This wheel turns the lower roller of a hand press directly. It sits on the free end of the roller's shaft, beyond the table's edge.

Datum: the shaft's end and axis.
- The shaft is 19.98 mm across, with a flat 1.5 mm deep from 2 to 14 mm from its end. An M8 x 20 bolt is to bear on it.
- Three bought M10 x 110 mm threaded arms, 120 degrees apart, carry ball knobs. The knobs' centres lie 178 mm from the axis. The arms lean outward, away from the press, by 20 degrees.
- A bought revolving handle with an M10 stud, 16 mm long, points outward about 73 mm from the axis.
- Torque: 18 N m, either way, from a pull of about 100 N on one knob.
- The press's frame begins 55 mm in from the shaft's end.
- Wet, inky hands.

400 a year.

Hub, rim and bosses in several directions come cheapest as one sand casting at 400 a year. It is cast iron, polished and chromed. The mould parts through the rim, the spokes are oval and the bosses have 2 degrees of draft.

The rim is 160 mm across and 14 mm thick. At each spoke's end a lug is milled to a face leaning 20 degrees and tapped M10, 18 mm deep, to hold its arm. Opposite one spoke, a pad 18 mm thick takes the handle's 16 mm stud.

The hub is 34 mm long for a steady seat on the shaft and ends 21 mm short of the frame. A boss on its side gives the M8 bolt about 13 mm of thread in the iron. At 20 N m the bolt presses with about 12.5 kN. Its tip is 6.8 mm wide, so the flat resists 12.5 kN x 3.4 mm = 42 N m, against 18 needed. It is the only fastener, so it needs a locking patch.

CAD program (CadQuery, mm):

```python
"""Drive wheel.

The origin is on the axis in the rim's middle, 22 mm in from the shaft's end; z points outward, away from the press.
"""

import cadquery as cq
from math import cos, hypot, radians, sin, tan

JOURNAL = 20
DRAFT = 2
BARREL_R = 150
BLEND = 2
DRIVE_HUB_D, DRIVE_HUB = 36, (-12, 22)  # the hub's ends, from the rim's middle
DRIVE_D, DRIVE_RIM = 160, 14
DRIVE_R = (DRIVE_D - DRIVE_RIM) / 2
DRIVE_SPOKE_W, DRIVE_SPOKE_T = 16, 10
LUG_L, LUG_W, LUG_H, LUG_MID = 28, 20, 22, 75
LUG_R = 85
LUG_Z = 3
LUG_HOLE = 21
BOLT_ANGLE = -60
BOLT_Z = 14
BOLT_LUG_D = 18
BOLT_LUG_R = 24
GRIP_X, GRIP_PAD_D, GRIP_PAD_T = -DRIVE_R, 20, 18  # on the rim, opposite the first spoke
GRIP_M = 10
ARM_ANGLES = (0, 120, 240)  # from the x axis
ARM_LEAN = 20


def drafted(d, low, high):
    """Half the section of a boss that tapers both ways from the parting."""
    slope = tan(radians(DRAFT))
    return [(0, low), (d / 2 + low * slope, low), (d / 2, 0), (d / 2 - high * slope, high), (0, high)]


def barrel(d, low, high):
    """A hub that is widest at the parting."""
    start, middle, end = [(d / 2 - z * z / (2 * BARREL_R), z) for z in (low, 0, high)]
    return (
        cq.Workplane(cq.Plane((0, 0, 0), (-1, 0, 0), (0, 1, 0)))
        .moveTo(*start)
        .threePointArc(middle, end)
        .lineTo(0, high)
        .lineTo(0, low)
        .close()
        .revolve(360, (0, 0), (0, 1))
    )


def spoke_roots(wheel, hub_d):
    return wheel.edges().filter(
        lambda e: e.geomType() == "BSPLINE" and hypot(e.Center().x, e.Center().y) < hub_d / 2 + 1
    )


def turn(angle):
    return cq.Location((0, 0, 0), (0, 0, 1), angle)


LUGS = [
    turn(a) * cq.Location((LUG_R, 0, LUG_Z)) * cq.Location((0, 0, 0), (0, 1, 0), 90 - ARM_LEAN)
    for a in ARM_ANGLES
]


def radial(angle):
    return cq.Vector(cos(radians(angle)), sin(radians(angle)), 0)


def drive_wheel_casting(stock=0):
    """Parted on z = 0, the first spoke along x; stock lies on the hub's outer end."""
    root = DRIVE_HUB_D / 2 - 4
    spoke = (
        cq.Workplane("YZ", origin=(root, 0, 0))
        .ellipse(1.2 * DRIVE_SPOKE_W / 2, 1.2 * DRIVE_SPOKE_T / 2)
        .workplane(offset=DRIVE_R - root)
        .ellipse(0.9 * DRIVE_SPOKE_W / 2, 0.9 * DRIVE_SPOKE_T / 2)
        .loft()
    )
    # lug for an arm
    lug = (
        cq.Workplane("XY", origin=(LUG_MID, 0, 0))
        .placeSketch(cq.Sketch().rect(LUG_L, LUG_W).vertices().fillet(3))
        .extrude(LUG_H / 2, taper=DRAFT, both=True, combine=False)
    )
    spoke = (
        spoke.union(lug)
        .edges()
        .filter(lambda e: abs(e.Center().z) > LUG_H / 2 - 0.01)
        .fillet(2)
    )

    rim = cq.Solid.makeTorus(DRIVE_R, DRIVE_RIM / 2).moved(turn(60))
    spokes = cq.Workplane().newObject([spoke.val().moved(turn(a)) for a in ARM_ANGLES])
    hub = (DRIVE_HUB[0], DRIVE_HUB[1] + stock)
    wheel = cq.Workplane(obj=rim).union(spokes).union(barrel(DRIVE_HUB_D, *hub))
    wheel = spoke_roots(wheel, DRIVE_HUB_D).fillet(BLEND)

    bolt_lug = (radial(BOLT_ANGLE) * (BOLT_LUG_R - BOLT_LUG_D / 2)).toTuple()
    for at, d, low, high in (
        (bolt_lug, BOLT_LUG_D, *hub),
        ((GRIP_X, 0, 0), GRIP_PAD_D, -GRIP_PAD_T / 2, GRIP_PAD_T / 2),
    ):
        boss = cq.Workplane("YZ", origin=at).polyline(drafted(d, low, high)).close().revolve(360, (0, 0), (0, 1))
        wheel = wheel.union(boss)
    return wheel


wheel = (
    drive_wheel_casting()
    .copyWorkplane(cq.Workplane("XY", origin=(0, 0, DRIVE_HUB[1])))
    .pushPoints([(0, 0)])
    .hole(JOURNAL)
    .pushPoints([(GRIP_X, 0)])
    .hole(GRIP_M)
)
for lug in LUGS:
    seat = cq.Plane(lug)
    wheel = wheel.cut(cq.Workplane(seat).rect(2 * LUG_H, 2 * LUG_W).extrude(LUG_L))
    wheel = wheel.cut(cq.Workplane(seat).circle(10 / 2).extrude(-LUG_HOLE))  # M10
bolt = cq.Workplane(cq.Plane((0, 0, BOLT_Z), normal=radial(BOLT_ANGLE))).circle(8 / 2).extrude(BOLT_LUG_R)

result = wheel.cut(bolt)
```
